The rear wall of a stainless rinsing bowl joins the bowl to its drive. Datum: the rotor's axis and the wet face.

- Shell: 316L, 248.4 mm bore, 1.9 mm wall. The joint must be watertight and leave no crevice inside.
- A hub of 30 mm diameter passes through the middle. Its lip seal, 30 x 42 x 7 mm, must be changed from the wet side.
- Behind, a seal housing centres by a spigot of 55.96 mm diameter, 2 mm long. Four M6 screws, evenly spaced on an 82 mm circle with one straight above the axis, reach 6.8 mm into the wall.
- A gas tube of 12.7 mm passes through 108 mm above the axis. Two M5 screws, 26 mm to either side of it, reach in 5.7 mm.

The wall carries about 60 N, half of the bowl's weight. It meets deionized water and nitrogen at up to 100 C. 300 a year.

It is welded to a 316L shell and meets deionized water, so it is 316L, turned from a sawn disc and electropolished after welding.

The thickness adds up from the rear: a 56 mm register 2.2 mm deep, a 3.5 mm shoulder and the 7 mm seal seat, 12.7 mm in all. The seat opens to the wet side with a lead-in. The hole behind it is 36 mm, so with the hub out a hook can reach the seal's back and pull it forward.

A 248.2 mm spigot enters the shell by 6.35 mm. The shell butts on a lip only 2.5 mm thick, close to its own 1.9 mm, so that both edges melt together. The inside joint is welded too and dressed flush.

All threads are blind: M6 10 mm deep and M5 8.5 mm deep, measured to the end of the drill's full diameter. A bottoming tap's lead takes up to 2 mm of that, so the M6 screws find 8 mm of full thread for their 6.8 mm. The M6 holes end 2.7 mm short of the water, but the point of a 5 mm drill goes 1.5 mm further, so only 1.2 mm of steel stays there. They must not be drilled deeper. The gas tube has a 14 mm hole.

The part in FreeCAD (millimetres):

```python
"""Bowl back. The bowl seal is pressed in from the wetted side, so it is changed through the door; a hook gets behind it in the hub's hole."""

import math
import FreeCAD as App
import Part
from FreeCAD import Vector

WELD_FIT = 0.2
EDGE = 0.5
LEAD_IN = 0.8
BOWL_ID = 248.4
BOWL_T = 1.9
BOWL_R = BOWL_ID / 2 + BOWL_T
BACK_T, BACK_SPIGOT, WELD_LIP, HUB_HOLE, GAS_HOLE = 12.7, 6.35, 2.5, 36, 14
BACK_TAP_DEPTH = {5: 8.5, 6: 10}
REGISTER_GAP = 0.2
HEATER_V = 108
HEATER_SCREW_X = 26
HOUSING_PCD = 82
HOUSING_ANGLES = (0, 90, 180, 270)
LIP_SEAL = (42, 7)
REGISTER_D = 56
REGISTER_H = 2


def circle_of(pcd, angles):
    return [(pcd / 2 * math.cos(math.radians(a)), pcd / 2 * math.sin(math.radians(a))) for a in angles]


def post(d, z0, z1, at=(0, 0)):
    return Part.makeCylinder(d / 2, z1 - z0, Vector(at[0], at[1], z0))


back = post(BOWL_ID - WELD_FIT, 0, BACK_SPIGOT).multiFuse([
    post(2 * BOWL_R, BACK_SPIGOT, BACK_SPIGOT + WELD_LIP),
    post(2 * (BOWL_R - WELD_LIP), BACK_SPIGOT, BACK_T),
]).removeSplitter()

bores = [
    post(HUB_HOLE, 0, BACK_T),
    Part.makeCone(LIP_SEAL[0] / 2 + LEAD_IN / 2, LIP_SEAL[0] / 2, 2 * EDGE),
    post(LIP_SEAL[0], 0, LIP_SEAL[1]),
    post(REGISTER_D, BACK_T - REGISTER_H - REGISTER_GAP, BACK_T),
]
bores += [post(6, BACK_T - BACK_TAP_DEPTH[6], BACK_T, p) for p in circle_of(HOUSING_PCD, HOUSING_ANGLES)]
bores.append(post(GAS_HOLE, 0, BACK_T, (0, HEATER_V)))
bores += [post(5, BACK_T - BACK_TAP_DEPTH[5], BACK_T, (s * HEATER_SCREW_X, HEATER_V)) for s in (-1, 1)]

for bore in bores:
    back = back.cut(bore)

result = back.removeSplitter()
Part.show(result)
```
